In a floor robot, a gear motor turns the brush roller through a toothed belt, and this is the pulley on the motor. The belt has round teeth of 2 mm pitch, is 6 mm wide and has 55 teeth; the shafts are 39 mm apart, and the roller must run as fast as the motor, 1,200 rpm. The shaft is 4 mm thick with a flat 1.5 mm from its centre. From the motor's face, the flat starts at 6.7 mm, the belt lies from 7.4 to 13.4, and a groove for a 3.2 mm retaining clip starts at 14.8. The roller's pulley has a flange on the motor's side of the belt only. Torque is 0.05 N m, with 0.12 at a jam. A worn belt must be replaceable; production is 200,000 a year.

Equal speeds and a 55-tooth belt on 39 mm centres leave one answer: (55 − 39) = 16 teeth on each pulley. The pitch diameter is then 10.2 mm, and a jam pulls the belt with 0.12/0.0051 = 24 N.

The other pulley guides the belt on the motor's side, so this one has its single flange on the far side, 12.4 mm across and 1 mm thick. One flange is enough, and it lets the mould open straight, with teeth and bore in the same half.

The pulley slides on with 0.06 mm of play, stops where the flat ends, and is 8 mm long, so it finishes just short of the clip. Once the clip is off, it slides off for a new belt. Over that length the flat takes the jam torque at about 26 MPa of peak pressure, which acetal bears. Some 2 mm of wall remains between bore and tooth roots.

The model, in FreeCAD:

```python
"""Motor pulley. Slides on the flat of the motor's shaft, under a clip: it comes off to change the belt.
z = 0 is the flange's outer face, 14.7 from the motor's face, and z points toward the motor."""

import math
import FreeCAD as App
import Part
from FreeCAD import Vector

DRIVE_SHAFT_D = 4
MOTOR_SHAFT_FLAT = 1.5
BELT_PITCH = 2
PULLEY_TEETH = 16
PULLEY_L = 8
PULLEY_FLANGE_D = 12.4


def flatted(d, flat, length):
    """A round with one flat, at that distance along +x."""
    return Part.makeCylinder(d / 2, length).common(Part.makeBox(d + flat, 2 * d, length, Vector(-d, -d, 0)))


bore = flatted(DRIVE_SHAFT_D + 0.06, MOTOR_SHAFT_FLAT + 0.03, PULLEY_L)

r = PULLEY_TEETH * BELT_PITCH / (2 * math.pi) - 0.254
points = [(r - 0.76, -0.22), (r - 0.5, -0.52), (r + 0.1, -0.72), (r + 0.1, 0.72), (r - 0.5, 0.52), (r - 0.76, 0.22)]
outline = Part.makePolygon([Vector(x, y, 1) for x, y in points + points[:1]])
groove = Part.Face(outline).extrude(Vector(0, 0, PULLEY_L - 1))

part = Part.makeCylinder(r, PULLEY_L - 1, Vector(0, 0, 1))
part = part.cut([groove.rotated(Vector(0, 0, 0), Vector(0, 0, 1), 360 * k / PULLEY_TEETH) for k in range(PULLEY_TEETH)])
part = part.fuse(Part.makeCylinder(PULLEY_FLANGE_D / 2, 1))
part = part.cut(bore)

result = part.removeSplitter()
Part.show(result)
```
